Design the end piece of a 16 mm air piston. z = 0 is the face of the magnet row that it clamps, and +z points to the cylinder's cap.

- Rod: 4.96 in diameter up to z = 1, M4 × 0.5 from 2 to 6.6. Tightened with 0.5 N m. No air may pass along it.
- Bought cup seal beside the row: 10 bore, 2.6 high.
- Wear ring: 14 bore, 3.8 wide, 15.92 outside, slit so that it springs open.
- Rubber stop ring: 13 outside, 3.9 bore, 1.5 thick, with its front at z = 10.5.
- In the cap, a lip seal for a 5 mm plunger lies 1.6 beyond the plane where the rubber lands. It has to be closed for the last 9 of the stroke. Behind it is a 5.5 bore, 15 deep from that plane.

Air at up to 0.7 MPa, proof 1.2. Build rate: 6,000 a year.

Seal, wear ring and plunger must share one axis with the rod, so this is a turned piece, in 6061-T6 to keep the moving mass low. Pilot, seal step and wear ring groove are cut in one holding.

From the row outward come a 10 mm step, 3 long, for the cup seal; a 15.6 body with a groove 14 in diameter and 4 wide; and a 4.2 neck, into which the rubber ring is stretched. The 5 mm nose starts at 10.5 and is 12 long. Its last 1.5 tapers to 3.9 to find the lip seal, so full diameter is sealed for 12 - 1.5 - 1.6 = 8.9 mm, and the taper adds the rest.

The rod's hole has a 5.0 pilot and is blind, so it can't leak. A 2.5 hexagon socket in the nose takes the tightening torque, which the neck carries at 16 × 500 / (π × 4.2³) = 34 MPa.

The part in OpenSCAD (millimetres):

```openscad
// Piston end.

$fn = 96;

STROKE = 150;
END_GAP = 3;  // at either end of the stroke, from the cap to the slider, BODY_L long, that the magnets pull along outside the tube
EDGE = 0.3;
SMALL_EDGE = 0.2;
DRILL_POINT = 118;
MAGNETS = 4;
MAGNET_T = 4;
POLE_T = 2;
POLE_PITCH = MAGNET_T + POLE_T;
STACK_L = MAGNETS * POLE_PITCH + POLE_T;
BODY_L = 57;
CAP_SPAN = STROKE + BODY_L + 2 * END_GAP;
SPIGOT_L = 8;
CHIP_ROOM = 0.3;  // under a broached socket
ROD_SEAT_D = 5;
ROD_THREAD = 4;  // ISO 261 M4 x 0.5; 0.5 N m clamps the stack with 600 N
ROD_PITCH = 0.5;
PISTON_D = 15.6;
SEAL_STEP_D = 10;
SEAL_STEP_L = 3;
WEAR_GROOVE_D = 14;
WEAR_GROOVE_Z = 4;
WEAR_GROOVE_W = 4;
BUMPER_T = 1.5;
NECK_D = 4.2;
PISTON_END_L = (CAP_SPAN - 2 * SPIGOT_L - STROKE - STACK_L) / 2 - BUMPER_T;
NOSE_D = 5;  // cushions the last 9 of the stroke
NOSE_L = 12;
NOSE_TIP_D = 3.9;
NOSE_LEAD_L = 1.5;
NOSE_Z = PISTON_END_L + BUMPER_T;
NOSE_TIP_Z = NOSE_Z + NOSE_L;
NOSE_KEY = 2.5;  // ISO 2936 key
NOSE_KEY_DEPTH = 2.5;
ROD_SEAT_DEPTH = 1.4;
ROD_TAP_DEPTH = 7.4;
ROD_DRILL_DEPTH = 8.2;
eps = 0.01;

// Length of a twist drill's point.
function point_length(d) = d / 2 / tan(DRILL_POINT / 2);

// A blind hole with the drill's point, sunk from z = 0.
module drilling(d, depth) {
    rotate_extrude()
        polygon([
            [0, -depth - point_length(d)],
            [d / 2, -depth],
            [d / 2, eps],
            [0, eps]
        ]);
}

module tapped_hole(thread, pitch, depth, drill_depth) {
    drilling(thread - pitch, drill_depth);
    translate([0, 0, -depth])
        cylinder(d = thread, h = depth + eps);
}

module hex_socket(flats, depth) {
    // Half a facet's turn keeps the drilling's corners off the flats
    rotate([0, 0, 180 / $fn])
        drilling(flats, depth + CHIP_ROOM);
    translate([0, 0, -depth])
        cylinder(r = flats / 2 / cos(30), h = depth + eps, $fn = 6);
}

module body() {
    rotate_extrude()
        polygon([
            [0, 0],
            [SEAL_STEP_D / 2 - EDGE, 0],
            [SEAL_STEP_D / 2, EDGE],
            [SEAL_STEP_D / 2, SEAL_STEP_L],
            [PISTON_D / 2, SEAL_STEP_L],
            [PISTON_D / 2, WEAR_GROOVE_Z],
            [WEAR_GROOVE_D / 2, WEAR_GROOVE_Z],
            [WEAR_GROOVE_D / 2, WEAR_GROOVE_Z + WEAR_GROOVE_W],
            [PISTON_D / 2, WEAR_GROOVE_Z + WEAR_GROOVE_W],
            [PISTON_D / 2, PISTON_END_L - EDGE],
            [PISTON_D / 2 - EDGE, PISTON_END_L],
            // The bumper's neck and the cushion nose
            [NECK_D / 2, PISTON_END_L],
            [NECK_D / 2, NOSE_Z],
            [NOSE_D / 2, NOSE_Z],
            [NOSE_D / 2, NOSE_TIP_Z - NOSE_LEAD_L],
            [NOSE_TIP_D / 2, NOSE_TIP_Z],
            [0, NOSE_TIP_Z]
        ]);
}

module rod_seat() {
    rotate_extrude()
        polygon([
            [0, -eps],
            [ROD_SEAT_D / 2 + SMALL_EDGE + eps, -eps],
            [ROD_SEAT_D / 2, SMALL_EDGE],
            [ROD_SEAT_D / 2, ROD_SEAT_DEPTH],
            [0, ROD_SEAT_DEPTH]
        ]);
}

difference() {
    body();
    translate([0, 0, NOSE_TIP_Z])
        hex_socket(NOSE_KEY, NOSE_KEY_DEPTH);
    // The rod's pilot and thread are blind, so no air passes along the rod
    rotate([180, 0, 0])
        tapped_hole(ROD_THREAD, ROD_PITCH, ROD_TAP_DEPTH, ROD_DRILL_DEPTH);
    rod_seat();
}
```
